A guarded robot cell passes microplates to an imager through a window in an acrylic pane. This part closes the gap between pane and imager, so that nobody can reach round into the guard. Sizes are in mm from the window's lower left corner.
- Window: 197 wide, 109 high, corner radius 5. All of it must stay open for the plate carrier.
- Pane: 5 thick, with 5 mm holes for M4 screws at x −10 and 207, heights 18 and 64.
- Imager: a flat face 30.5 from the pane. The frame of its opening is flush with that face and spans the same width, from height 5 to 110; beside it the face is flat up to height 54, then rounds back and ends at 64.
- The gap left at the imager may be 4 at most, but the two must never touch.
- A metal header crosses the pane from height 136 up.
- Load: a hand leaning on it. Dry indoor air.
- 50 a year.

The part is a short rectangular tube with fixing ears, and 50 a year won't pay for a mould. I print it from PA12 powder, which makes tube and ears in one piece with no joint to glue.

The bore repeats the window, 197 x 109 mm with 5 mm corners, so nothing narrows the carrier's way. The wall is 3 mm at the sides and 10 mm at the top and bottom. The tube is 28.5 mm long, which leaves 2 mm before the imager: too narrow for a finger, yet clear of contact.

The ears are one 3 mm flange, 229 x 62 mm, that shows only at the two sides. It stands 13 mm out from the tube, enough for a 4.5 mm hole and a screw head. Above and below there is no flange, so the top of the part ends at height 119, 17 mm under the header.

The top and bottom walls are thicker because they span 197 mm and must bear a leaning hand, say 100 N. At 3 mm the section would be 28.5 x 3 mm, so even with both ends held fast it would see 100 x 197 / 8 = 2460 N mm on 42.8 mm³, or 58 MPa, and printed PA12 breaks at about 48. A push of 10 N would already bow such a wall by nearly 4 mm, so a hand could press it aside and reach in. At 10 mm, even with ends free to turn, the wall sees 100 x 197 / 4 = 4925 N mm on 475 mm³, or about 10 MPa, and bows 4 mm at 100 N. Pressed in that far it still lies over the imager's flat face, so the gap stays 2 mm.

The model, in FreeCAD:

```python
"""Hatch collar, in the cell's coordinates: the window's lower left corner is at x = -47, z = 1030, the pane's face at y = 517.5, and y runs toward the imager."""

import FreeCAD as App
import Part
from FreeCAD import Vector

GUARD_D = 530
BAR = 30
PANE = 5
POST_Y = (BAR / 2, GUARD_D - BAR / 2)
HATCH_X, HATCH_Z = (-47, 150), (1035, 1140)
HATCH_WALL, HATCH_EARS = 3, [(x, z) for x in (HATCH_X[0] - 10, HATCH_X[1] + 10) for z in (1048, 1094)]  # collar between the rear pane and the imager
HATCH_BEAM = 10  # the collar's top and bottom walls, which span the window and bear a leaning hand
IMAGER_BAND_Y = 548
CLEAR = {4: 4.5}


def prism(x0, x1, z0, z1, r, a, b):
    """A block from y = a to y = b, with its four edges along y rounded to r."""
    box = Part.makeBox(x1 - x0, b - a, z1 - z0, Vector(x0, a, z0))
    edges = [e for e in box.Edges if e.BoundBox.XLength < 0.01 and e.BoundBox.ZLength < 0.01]
    return box.makeFillet(r, edges)


HATCH_WAY = (*HATCH_X, HATCH_Z[0] - 5, HATCH_Z[1] - 1)

(x0, x1, z0, z1), y, w = HATCH_WAY, POST_Y[1] + PANE / 2, HATCH_WALL
(left, low), (right, high) = HATCH_EARS[0], HATCH_EARS[-1]

collar = prism(x0 - w, x1 + w, z0 - HATCH_BEAM, z1 + HATCH_BEAM, 5 + w, y, IMAGER_BAND_Y - 2)
ears = prism(left - 6, right + 6, low - 8, high + 8, 5, y, y + w)
window = prism(*HATCH_WAY, 5, y - 1, IMAGER_BAND_Y)
holes = [Part.makeCylinder(CLEAR[4] / 2, w + 2, Vector(x, y - 1, z), Vector(0, 1, 0)) for x, z in HATCH_EARS]

result = collar.fuse(ears).cut([window] + holes).removeSplitter()
Part.show(result)
```
